Last gear of a steering servo, with the shaft that carries the horn. Heights are from its underside.

- Drive: a 10-tooth pinion, module 0.5, tip 6.25 mm, 11.0 mm away, from 1.8 to 8.0. We want 3.4 to 1. A 14.5 mm wheel turns above that pinion, from 8.0 to 10.6.
- Lower bearing: a bushing, 8.4 across and 2.0 long, pressed into the gear. It runs on a fixed boss that ends at 2.3.
- Upper bearing: a 6.0 mm bore from 11.0 to 13.0.
- Horn: 25-tooth spline, 5.95 mm, tip at 17.9, with a thread-forming screw of 2.6 to 3 mm.
- Potentiometer: a 3.5 mm shaft with flats 2.0 apart, coming up to 6.4. It must turn without play.
- Stops: fixed ribs from 8.0 up, starting 4.4 mm from the axis. They stop a lug 2.4 mm wide at 95° either side of the direction that points away from the pinion.

Stall is 0.61 N m, with 61 N sideways on the spline. 100,000 a year.

Stall puts 0.61 / 0.0085 = 72 N on the teeth. I make the 34-tooth wheel 5.9 mm wide and mould it in PA6-GF30; plain nylon would be too weak at the roots when damp. Each root is one full round, to soften the notch.

Wheel, shaft and spline are one piece, so no joint has to carry the torque. At the spline's 5.45 mm root, around the screw's pilot, 610 N mm over 30.9 mm³ is 20 MPa in shear. The wheel is cored from above, leaving a 2.0 mm web.

The upper hub stays at 7.0 mm or less, which clears the wheel turning beside it. A lug 2.4 mm wide rises 2.4 mm above the rim to meet the stops.

Underneath are the press seat, 8.37 mm, and a slot 2.1 mm wide for the potentiometer. Four tapered ribs in the slot squeeze its flats by about 0.05 mm near the tip, which removes the play.

The part in CadQuery (millimetres):

```python
"""Output gear."""

import cadquery as cq
from math import acos, cos, hypot, pi, radians, sin, sqrt, tan

draft = 0.5
lead_in, small_lead_in = 0.3, 0.15
gap = 0.1
collar_bore = 6.3
ceiling_z = 35.2
stages = [
    (0.3, 10, 50, 9.0, 0.5, 3.8, 15.3, 0.09),  # motor to gear 1
    (0.4, 9, 36, 9.2, 0.55, 4.65, 15.3, 0.08),  # gear 1 to gear 2
    (0.5, 9, 27, 9.2, 0.45, 5.8, 14.5, 0.06),  # gear 2 to gear 3
    (0.5, 10, 34, 11.0, 0.25, 6.25, 17.6, 0.05),  # gear 3 to output
]
pressure_angle = 20
tip_clearance = 0.3  # in modules
end_float = 0.2
wheel_gap = 0.3
web_r = 0.5
gear1_z = 22.7
gear1_face = 1.0
gear2_face = 1.7
output_face = 5.9
gear1_h = gear1_face + gear2_face + 2 * wheel_gap
gear3_z = gear1_z + gear1_h
spline_teeth, spline_d, spline_root_d, spline_l, spline_top = 25, 5.95, 5.45, 3.7, 42.1
spline_root_angle, spline_mouth_angle = 2.5, 12  # of each groove
horn_pilot_d, horn_pilot_depth = 2.2, 8.0  # for a thread-forming horn screw
journal_d = 5.95
output_z, output_wheel_z = 24.2, gear3_z
lower_hub_d, upper_hub_d, rim_bore, web_t = 11.0, 7.0, 12.6, 2.0
deck_boss_z = 26.5
lug_w = 2.4
lug_reach = 7.2
lug_h = 2.4
bushing_d, bushing_h, bushing_press = 8.4, 2.0, 0.03
pot_shaft_d = 3.5
pot_flats = 2.0
pot_slot_w, pot_slot_depth = 2.1, 4.5  # in the output gear
crush_r, pot_rib_l, pot_rib_pitch, pot_crush = 0.3, 3.5, 1.8, 0.08  # the slot's tapered ribs, and their interference at its end


def post(d, z0, z1, at=(0, 0), taper=draft, mouth=0.0, tip=0.0):
    """A round boss or bore, d across at z0 and narrowing toward z1; mouth flares it at z0, tip chamfers it at z1."""
    way, r0 = (1 if z1 > z0 else -1), d / 2
    r1 = r0 - abs(z1 - z0) * tan(radians(taper))
    start = [(r0 + mouth, z0), (r0, z0 + way * mouth)] if mouth else [(r0, z0)]
    end = [(r1, z1 - way * tip), (r1 - tip, z1)] if tip else [(r1, z1)]
    half = cq.Workplane("YZ").polyline([(0, z0), *start, *end, (0, z1)]).close()
    return half.revolve(360, (0, 0, 0), (0, 1, 0)).translate((*at, 0))


def bore(d, z0, z1, taper=0.0, mouth=0.0):
    return post(d, z0, z1, taper=taper, mouth=mouth)


def polar(r, angle):
    return (r * cos(angle), r * sin(angle))


def involute(angle):
    return tan(angle) - angle


def wheel_shift(stage):
    """The profile shift with which a wheel meets its pinion at the stage's centre distance."""
    module, pinion, wheel, distance, shift, *_ = stage
    alpha = radians(pressure_angle)
    working = acos(module * (pinion + wheel) / 2 * cos(alpha) / distance)
    return (involute(working) - involute(alpha)) * (pinion + wheel) / (2 * tan(alpha)) - shift


def pinion_tip(stage):
    return stage[5] / 2


def wheel_tip(stage):
    return stage[6] / 2


def toothing(stage, teeth, shift, tip, mate_tip, z, first_tooth):
    """An involute outline at height z, each root one full round between its flanks; first_tooth is the angle of one tooth."""
    module, _, _, distance, *_, backlash = stage
    alpha, pitch = radians(pressure_angle), 2 * pi / teeth
    base, root = module * teeth / 2 * cos(alpha), distance - mate_tip - tip_clearance * module
    thickness = module * (pi / 2 + 2 * shift * tan(alpha)) - backlash / 2

    def half_angle(r):
        return thickness / (module * teeth) + involute(alpha) - involute(acos(min(1, base / r)))

    root_r = 0
    for _ in range(10):
        root_r = base * (pitch / 2 - half_angle(root + root_r))
    start = hypot(base, sqrt(max((root + root_r) ** 2 - base ** 2, root_r ** 2)) - root_r)
    flank = [(r, half_angle(r)) for r in (start + (tip - start) * (k / 4) ** 1.5 for k in range(5))]
    foot_half = flank[0][1]
    outline = cq.Workplane("XY", origin=(0, 0, z)).moveTo(*polar(start, radians(first_tooth) - foot_half))
    for k in range(teeth):
        a = radians(first_tooth) + k * pitch
        outline = (
            outline
            .spline([polar(r, a - half) for r, half in flank[1:]], includeCurrent=True)
            .threePointArc(polar(tip, a), polar(tip, a + flank[-1][1]))
            .spline([polar(r, a + half) for r, half in flank[-2::-1]], includeCurrent=True)
            .threePointArc(polar(root, a + pitch / 2), polar(start, a + pitch - foot_half))
        )
    return outline.close()


def wheel_teeth(stage, z, toward):
    """A stage's wheel, with a gap toward its pinion."""
    _, _, teeth, *_ = stage
    return toothing(stage, teeth, wheel_shift(stage), wheel_tip(stage), pinion_tip(stage), z, toward + 180 / teeth)


def bushing_seat(z):
    """The round seat into which a bushing is pressed from below, up to a shoulder."""
    return bore(bushing_d - bushing_press, z, z + bushing_h, mouth=small_lead_in)


def rings(body, *heights):
    """The full circles among a piece's edges at the given heights."""
    return body.edges().filter(
        lambda e: e.IsClosed() and min(abs(e.Center().z - z) for z in heights) < gap / 10
    )


wheel, top = output_wheel_z - output_z, spline_top - output_z
web, rim = wheel + web_t, wheel + output_face
shoulder, seat = ceiling_z - end_float - output_z, deck_boss_z + gap - output_z
slot_end = seat + pot_slot_depth
root, mouth = radians(spline_root_angle / 2), radians(spline_mouth_angle / 2)

# Wheel, cored from above, between its two hubs
gear = (
    wheel_teeth(stages[3], wheel, 180)
    .extrude(output_face)
    .cut(bore(rim_bore, rim, web, taper=2))
    .union(post(lower_hub_d, wheel, 0, taper=2))
    .union(post(upper_hub_d, web, shoulder, taper=1))
)
gear = rings(gear, wheel, web).fillet(web_r)

# Stop lug
gear = gear.union(
    cq.Workplane("XY", origin=(0, 0, web))
    .box(lug_reach, lug_w, rim + lug_h - web, centered=(False, True, False))
)

# Journal, spline and the pilot for the horn screw
gear = gear.union(post(journal_d, shoulder, top, taper=0, tip=lead_in))
groove = (
    cq.Workplane("XY", origin=(0, 0, top - spline_l))
    .polyline([
        polar(spline_root_d / 2, -root), polar((spline_d + gap) / 2, -mouth),
        polar((spline_d + gap) / 2, mouth), polar(spline_root_d / 2, root),
    ])
    .close()
    .extrude(spline_l)
    .val()
)
grooves = cq.Workplane("XY").polarArray(0, 0, 360, spline_teeth).eachpoint(lambda loc: groove.moved(loc))
gear = gear.cut(grooves).cut(bore(horn_pilot_d, top, top - horn_pilot_depth, taper=draft, mouth=lead_in))

# Underside: the lower bushing's seat, room for the deck's boss, and the slot whose tapered ribs grip the potentiometer's flats
slot = (
    cq.Workplane("XY", origin=(0, 0, seat))
    .circle(pot_shaft_d / 2 + gap)
    .extrude(pot_slot_depth)
    .intersect(
        cq.Workplane("XY", origin=(0, 0, seat))
        .rect(2 * pot_shaft_d, pot_slot_w)
        .extrude(pot_slot_depth)
    )
)
gear = gear.cut(bushing_seat(0)).cut(bore(collar_bore, 0, seat)).cut(slot)
for x in (-pot_rib_pitch / 2, pot_rib_pitch / 2):
    for side in (-1, 1):
        y = side * ((pot_flats - pot_crush) / 2 + crush_r)
        gear = gear.union(post(2 * crush_r, slot_end, slot_end - pot_rib_l, (x, y), taper=1))

result = gear
```
